A small servo motor turns a robot's forearm through a toothed belt, and needs a mount by which the belt is tensioned. Datum is the forearm axis, on which the driven pulley sits; the motor's axis belongs 75.6 mm below it, adjustable by 1.5 mm each way. The motor has a 60 mm square flange, a 50 mm spigot 3 mm high and four screw holes for M4 on a 70 mm circle. It hangs behind a flat housing face with M4 threads at (±38, −76) and (±38, −89). The belt cover leaves ±44 mm of width, and its screw pillars, 13 mm thick, stand at (±38.5, −108.5). Only the front is open to a tool once the motor is in. Belt pull reaches about 50 N at peak, besides pretension. Yearly need: 300.

The mount is a flat plate that slides on the housing, so it is laser cut from S235, tapped and zinc-plated.

Four slots, 4.5 mm wide, let it move 1.5 mm up or down. They stand upright beside the motor, in pairs 76 mm apart, and their screws are reached from the front. The motor is screwed on from behind before the plate goes in, into threads in the plate itself, so nothing has to be held later.

Thickness is 4 mm: more than the 3 mm spigot, which therefore doesn't stick out, and over five turns of M4. The spigot's hole is 50.2 mm and sets the motor's place.

The plate is 86.4 mm wide, which leaves 0.8 mm at each side inside the cover, and 60 mm high. Its lower corners are cut back to pass the cover's pillars through the whole travel.

CAD program (build123d, mm):

```python
"""J4 motor plate. Slides in its slots to tension the belt; z = 0 on the elbow housing."""

import math
from types import SimpleNamespace
from build123d import *

class Sizes(SimpleNamespace):
    """The sizes of one unit."""
    __hash__ = object.__hash__


def polar(r, angle, about=(0, 0)):
    return about[0] + r * math.cos(math.radians(angle)), about[1] + r * math.sin(math.radians(angle))


def ring_of(pcd, count, first=0, about=(0, 0)):
    return [polar(pcd / 2, first + k * 360 / count, about) for k in range(count)]


def grid(us, vs):
    return [(u, v) for u in us for v in vs]


def corners(*points):
    """The outline of a polygon whose corners (u, v, radius) are rounded."""
    circles = []
    for a, b, c in zip(points[-1:] + points[:-1], points, points[1:] + points[:1]):
        into = math.atan2(b[1] - a[1], b[0] - a[0])
        turn = math.remainder(math.atan2(c[1] - b[1], c[0] - b[0]) - into, math.tau)
        r = math.copysign(b[2], turn) if len(b) > 2 else 0
        reach = r / math.cos(turn / 2)
        circles.append((b[0] - reach * math.sin(into + turn / 2), b[1] + reach * math.cos(into + turn / 2), r))
    return circles


def arcs(outline):
    """Start, middle, end, radius and sweep of the arc on each circle; straight tangents join them."""
    heads = [math.atan2(b[1] - a[1], b[0] - a[0]) + math.asin((a[2] - b[2]) / math.dist(a[:2], b[:2])) for a, b in zip(outline, outline[1:] + outline[:1])]
    found = []
    for (u, v, r), into, away in zip(outline, heads[-1:] + heads[:-1], heads):
        sweep = (away - into) % math.tau if r > 0 else -((into - away) % math.tau)
        found.append((*((u + r * math.sin(h), v - r * math.cos(h)) for h in (into, into + sweep / 2, away)), r, sweep))
    return found


def sketch(outline, place):
    """The face inside an outline; place turns (u, v) into a point."""
    if len(outline) == 1:
        (u, v, r), = outline
        centre = place(u, v)
        return Face(Wire.make_circle(r, Plane(centre, place(u + 1, v) - centre, (place(u + 1, v) - centre).cross(place(u, v + 1) - centre))))
    edges, found = [], arcs(outline)
    for (start, middle, end, r, _), after in zip(found, found[1:] + found[:1]):
        if abs(r) > 1e-6:
            edges.append(Edge.make_three_point_arc(place(*start), place(*middle), place(*end)))
        if math.dist(end, after[0]) > 1e-6:
            edges.append(Edge.make_line(place(*end), place(*after[0])))
    return Face(Wire(edges))


CLEAR = {3: 3.4, 4: 4.5, 5: 5.5, 6: 6.6, 8: 9, 10: 11, 16: 18}
SINK = 2.3


def machined(part, *sides, **data):
    """The piece, with the features that its programs are written from."""
    part.sides, part.data = sides, Sizes(**data)
    return part


def plate(outline, thickness, holes=(), windows=(), tapped=(), sunk=(), pitch=0):
    """A flat piece of sheet on z = 0. holes: (diameter, places); tapped and sunk: (thread, places); pitch: that of its threads, if they are fine."""
    with BuildPart() as sheet:
        extrude(sketch(outline, Vector), amount=thickness, dir=(0, 0, 1))
        for d, spots in (*holes, *tapped):
            with Locations(*spots):
                Hole(d / 2, 2 * thickness)
        for m, spots in sunk:
            with Locations(*[(*p, thickness) for p in spots]):
                CounterSinkHole(CLEAR[m] / 2, SINK * m / 2, 2 * thickness, 90)
        for window in windows:
            extrude(sketch(window, Vector), amount=thickness, dir=(0, 0, 1), mode=Mode.SUBTRACT)
    return machined(sheet.part, outline=outline, thickness=thickness, holes=holes, windows=windows, tapped=tapped, sunk=sunk, pitch=pitch)


SMALL = Sizes(square=60, corner=80, flange=6, pcd=70, m=4, spigot=50, pilot=3, shaft=11, reach=30, key=0, rotor=32, stator=42, brake=18, encoder=14, cap=0, plug=9, cord=0)
J4_SERVO = Sizes(**vars(SMALL) | {"shaft": 14, "key": 5, "stator": 74})
J4_BELT = Sizes(teeth=128, driver=56, driven=96)
J4_TAKE_UP = 1.5
LOBE_HALF = 46
LOBE_WALL = 2
J4_COVER_SCREWS = grid((-38.5, 38.5), [-108.5])
J4_PLATE_SCREWS = grid((-38, 38), (-76, -89))
BELT_PITCH = 3
MOTOR_PLATE_T = 4


def motor_screws(motor, about=(0, 0)):
    return ring_of(motor.pcd, 4, 45, about)


def belt_span(belt):
    """Distance between the pulleys for a stock belt."""
    r1, r2 = (n * BELT_PITCH / math.tau for n in (belt.driver, belt.driven))
    span = straight = belt.teeth * BELT_PITCH / 2 - math.pi * (r1 + r2) / 2
    for _ in range(5):
        slant = math.asin((r1 - r2) / span)
        span = (straight - slant * (r1 - r2)) / math.cos(slant)
    return span


J4_MOTOR = (0, -belt_span(J4_BELT))

half, (_, axis), (x, y) = LOBE_HALF - LOBE_WALL - 0.8, J4_MOTOR, J4_COVER_SCREWS[1]
side = [(x - 8, axis - 30, 1), (x - 6, y + 9, 4), (half, y + 9, 2), (half, axis + 30, 3)]
slots = [[(u, v - J4_TAKE_UP, CLEAR[4] / 2), (u, v + J4_TAKE_UP, CLEAR[4] / 2)] for u, v in J4_PLATE_SCREWS]

result = plate(corners(*side, *[(-u, v, r) for u, v, r in side[::-1]]), MOTOR_PLATE_T, [(J4_SERVO.spigot + 0.2, [J4_MOTOR])], slots, [(J4_SERVO.m, motor_screws(J4_SERVO, J4_MOTOR))])
```
